- Gives a walking machine's metal foot its grip, and softens each step.
- The foot is a curved slab, 50 mm wide and 10 mm thick. Its middle line is an arc of 139.5 mm radius, 20 degrees to each side of centre, and both ends are fully rounded.
- The foot rolls along its convex underside to or from one end, so contact finishes or starts right at an end.
- Two countersunk M4 screws enter the foot from below, 12.5 mm to each side of centre. Their heads are 9 mm across and must stay reachable.
- The leg's bar sits on the upper face.
- Load: 900 N down with 450 N sideways, on gravel, grass and concrete, with some oil in workshops.
- 480 a year.

The ground meets the foot at its rounded end first or last, which is where a flat strip would start to peel. The sole therefore covers the whole underside and wraps round both ends, and leaves the upper face open for the leg. It slides on from the side and is glued.

That shape calls for moulding. NBR withstands the oil of a workshop floor.

The wall is 2.5 mm everywhere, so the foot rolls on a true arc of 139.5 + 5 + 2.5 = 147 mm radius. A thicker layer would squirm more under the side load.

Two 10 mm holes leave a way to the 9 mm screw heads, so a foot can be changed with its sole on. The glued underside is about 101 x 50 mm less the holes, or 4,900 mm². Over all of that, a push of 450 N would be only 0.09 MPa, but the foot rolls, and so thin a rubber hardly spreads the push. At a rounded end the ground bears on a strip perhaps 8 mm wide, or 8 x 50 = 400 mm², and loads the glue there with about 1.1 MPa. That asks for a toughened two-part epoxy that bonds NBR, on rubber and metal both roughened and degreased. It sets slowly enough for the sole to slide home, where a cyanoacrylate would grip halfway. A trial sole should be torn off first, to see that the rubber gives before the glue.

CAD program (build123d, mm):

```python
"""Sole."""

from math import cos, radians, sin
from build123d import *

BOTH = (1, -1)
ROLL_R = 147
SOLE_T = 2.5
FOOT_T = 10
FOOT_W = 50
FOOT_SPAN = 20
FOOT_R = ROLL_R - SOLE_T - FOOT_T / 2
FOOT_SCREW_X = 12.5
SOLE_HOLE_D = 10


def polar(r, angle, about=(0, 0)):
    return about[0] + r * cos(radians(angle)), about[1] + r * sin(radians(angle))


def arc_slot(a0, a1, width):
    """A slot along the foot's middle line, about the centre that it rolls on."""
    with BuildSketch() as sketch:
        SlotArc(Edge.make_three_point_arc(*(polar(FOOT_R, a - 90) for a in (a0, (a0 + a1) / 2, a1))), width)
    return sketch.sketch


with BuildPart() as part:
    with BuildSketch():
        add(arc_slot(-FOOT_SPAN, FOOT_SPAN, FOOT_T + 2 * SOLE_T))
        add(arc_slot(-FOOT_SPAN, FOOT_SPAN, FOOT_T), mode=Mode.SUBTRACT)
        Polygon((0, 0), polar(FOOT_R, -90 - FOOT_SPAN - 0.6), (0, -FOOT_R), polar(FOOT_R, -90 + FOOT_SPAN + 0.6), align=None, mode=Mode.SUBTRACT)
    extrude(amount=FOOT_W / 2, both=True)
    with Locations(*[Pos(s * FOOT_SCREW_X, -ROLL_R, 0) * Rot(90, 0, 0) for s in BOTH]):  # way to the foot's screws
        Hole(SOLE_HOLE_D / 2)

result = part.part
```
